A child's finger has to work a tiny slide switch inside the belly of a toy quadcopter, and this part links the two. Taking the inner face of the 0.75 mm belly cover as zero and up as positive, the switch hangs above with its underside at 5.5 mm; its lever, 2 × 2 mm, points down to 1.5 mm and moves 2 mm from end to end with about 2 N. The cover has an opening 7 mm long and 3.2 mm wide, centred on that travel, and dust should stay out of it. Under the cover a rail runs along one side of the opening, 2 mm from its middle line and down to -2.9 mm; on the other side, 2.8 mm from that line, the cell door's wall reaches down to about -11 mm. The yearly need is 200,000.

The slider rides on the lever itself and needs no guide of its own. A 4 mm square block has a slot 0.09 mm tighter than the lever, which enters it by 3.1 mm. A 40 degree lead-in helps the worker find it.

Below, a knob of 4 × 2.4 mm passes through the cover and stands out by about 4.2 mm. A finger can't get in between rail and door, which are 4.8 mm apart, but it comes from the rail's side, and there the knob's last 2.1 mm stand clear below the rail, enough for a fingertip. It has 0.4 mm of room on each side and 0.5 mm at each end of the travel, so the switch's own stops end the movement and not the cover.

Between block and knob lies a flange, 9 × 4 mm and 0.75 mm thick. It still reaches the edge of the opening at both ends of the travel, and keeps the slider from being pulled out. It runs 0.1 mm above the cover, so it doesn't drag. PP is injection moulded and parted under this flange.

The model, in OpenSCAD:

```openscad
// Switch slider. Its origin lies on the belly cover's inner face.

$fn = 96;

THIN = 0.75;
DRAFT = 1;
GRIP = 0.045;  // a side, on press fits
ARM_LOW = 15;
FRAME_LOW = ARM_LOW;
BOARD_Z = 24.5;
SWITCH_BODY = [8.6, 4.3, 4];
LEVER_W = 2;
LEVER_L = 4;
KNOB = [4, 2.4, 5];
FLARE = 40;
EPS = 0.01;

// A block or pocket along z: x0 to x1 and width at z0, narrowing toward z1.
module pad(x0, x1, width, z0, z1, draft = DRAFT, radius = 0) {
    length = abs(x1 - x0);
    high = abs(z1 - z0);
    slope = tan(draft);
    lean = high * slope;
    translate([(x0 + x1) / 2, 0, z0])
        mirror([0, 0, z1 < z0 ? 1 : 0])
            if (radius > 0)
                hull()
                    for (sx = [-1, 1], sy = [-1, 1])
                        multmatrix([
                            [1, 0, -sx * slope, sx * (length / 2 - radius)],
                            [0, 1, -sy * slope, sy * (width / 2 - radius)],
                            [0, 0, 1, 0],
                            [0, 0, 0, 1]
                        ])
                            cylinder(h = high, r = radius);
            else
                linear_extrude(height = high, scale = [1 - 2 * lean / length, 1 - 2 * lean / width])
                    square([length, width], center = true);
}

module slider() {
    mouth = LEVER_W + 0.6 + 2 * EPS * tan(FLARE);
    difference() {
        union() {
            pad(-4.5, 4.5, 4, 0.1, 0.1 + THIN, 3);
            pad(-2, 2, 4, 0.1, 4.6);
            pad(-KNOB[0] / 2, KNOB[0] / 2, KNOB[1], 0.1 + EPS, -KNOB[2], DRAFT, 0.6);
        }
        pad(GRIP - LEVER_W / 2, LEVER_W / 2 - GRIP, LEVER_W - 2 * GRIP,
            4.6 + EPS, BOARD_Z - SWITCH_BODY[2] - LEVER_L - FRAME_LOW, 0);
        pad(-mouth / 2, mouth / 2, mouth, 4.6 + EPS, 4.2, FLARE);
    }
}

slider();
```
